The line conductor arrives at the top of a fuse cutout. This part takes its current to the fuse contact and also carries a small arc chute. Datum: axis of the M8 arm bolt, on top of the copper contact strip, which is 26 mm wide and runs forward.

1. Carriage bolt, neck up to 8.58 mm square, at the datum; a 6 mm rivet 20 mm in front.
2. Chute bracket: two M5 bolts, 13.5 and 32.5 mm in front and 37 mm to the right, looking forward, on a level face.
3. Conductor clamp, 24 mm high and 42 mm wide, on one M8 carriage bolt whose axis is level. The conductor hangs vertically behind the face it is clamped to. Its cut end needs 30 mm free below the clamp; the insulator's top lies 1.5 mm below the datum.
4. Current: 100 A steady, at most 3.5 A/mm².
5. The clamp's nut is tightened to 15 N m.
6. Outdoors, next to aluminium or copper wire. 20,000 a year.

Current and clamp torque both pass through this piece, so one strip of copper does everything. It is blanked, bent once and tinned, which suits either conductor metal.

The strip is 28 x 4 mm. Through the square clamp hole 76 mm² remain, so 100 A gives 1.3 A/mm². The thickness is there for stiffness: 15 N m at the nut bends the upright edgewise at 15,000 / 523 = 29 MPa. The same 15 N m twists the flat part between the bend and the arm bolt, where the shear is 15,000 / (0.303 x 28 x 4²) = 110 MPa. Soft copper yields at about 40 MPa in shear, so the strip must be ordered hard: R290, with 250 MPa yield, bears 144 MPa in shear, and the 12 mm bend allows it.

The strip runs 32 mm back from the arm bolt and turns up with a 12 mm inner radius. The clamp's bolt sits 54.5 mm above the datum, which leaves 44 mm under the clamp for the conductor's end.

A shelf of the same sheet reaches 51 mm to the side and takes the two chute bolts. It feeds the chute as well as carrying it, so no jumper is needed. Square holes of 9 mm hold both carriage bolts, and one spanner is enough.

The part in FreeCAD (millimetres):

```python
"""Upper terminal. x points forward and z up; the origin is on the arm bolt's axis, in the middle of the sheet, 2 mm above the datum."""

import FreeCAD as App
import Part
from FreeCAD import Vector
import math

NECK_HOLE = 9
HEAD_RIVET_X = 20
HEAD_RIVET_HOLE = 6.2
STRAP_T, STRAP_W = 4, 28
UPPER_PATH, UPPER_R, UPPER_CLAMP_Z = [(40, 0), (-32, 0), (-32, 69)], 12, 52.5
SHELF_REAR, SHELF_END, SHELF_R = 5, -51, 3
SHELF_BOLTS, SHELF_HOLE = [(13.5, -37), (32.5, -37)], 5.3


def bent_strip(path, thickness, radius, width):
    """A strip along an L-shaped path in XZ, with this inner radius at its bend."""
    (end_x, _), (x, z), (_, end_z) = path
    half = thickness / 2
    y = -width / 2
    outer = radius + thickness
    cx, cz = x + half + radius, z + half + radius  # centre of the bend
    diagonal = math.sqrt(0.5)

    def point(px, pz):
        return Vector(px, y, pz)

    def bend(r):
        return point(cx - r * diagonal, cz - r * diagonal)

    profile = Part.Wire([
        Part.LineSegment(point(end_x, z - half), point(cx, z - half)).toShape(),
        Part.Arc(point(cx, z - half), bend(outer), point(x - half, cz)).toShape(),
        Part.LineSegment(point(x - half, cz), point(x - half, end_z)).toShape(),
        Part.LineSegment(point(x - half, end_z), point(x + half, end_z)).toShape(),
        Part.LineSegment(point(x + half, end_z), point(x + half, cz)).toShape(),
        Part.Arc(point(x + half, cz), bend(radius), point(cx, z + half)).toShape(),
        Part.LineSegment(point(cx, z + half), point(end_x, z + half)).toShape(),
        Part.LineSegment(point(end_x, z + half), point(end_x, z - half)).toShape(),
    ])
    return Part.Face(profile).extrude(Vector(0, width, 0))


front, upright = UPPER_PATH[0][0], UPPER_PATH[1][0]
strap = bent_strip(UPPER_PATH, STRAP_T, UPPER_R, STRAP_W)

# the shelf carries and feeds the chute
shelf = Part.makeBox(front - SHELF_REAR, -SHELF_END, STRAP_T, Vector(SHELF_REAR, SHELF_END, -STRAP_T / 2))
corners = [e for e in shelf.Edges
           if abs(e.CenterOfMass.y - SHELF_END) < 1e-4 and abs(e.CenterOfMass.z) < 1e-4]
shelf = shelf.makeFillet(SHELF_R, corners)
strap = strap.fuse(shelf).removeSplitter()

# square neck holes, cut right through the strap
depth = 2 * STRAP_T
cuts = [
    Part.makeBox(NECK_HOLE, NECK_HOLE, depth, Vector(-NECK_HOLE / 2, -NECK_HOLE / 2, -depth / 2)),
    Part.makeBox(depth, NECK_HOLE, NECK_HOLE,
                 Vector(upright - depth / 2, -NECK_HOLE / 2, UPPER_CLAMP_Z - NECK_HOLE / 2)),
    Part.makeCylinder(HEAD_RIVET_HOLE / 2, depth, Vector(HEAD_RIVET_X, 0, -depth / 2)),
]
for x, y in SHELF_BOLTS:
    cuts.append(Part.makeCylinder(SHELF_HOLE / 2, depth, Vector(x, y, -depth / 2)))

result = strap.cut(cuts)
Part.show(result)
```
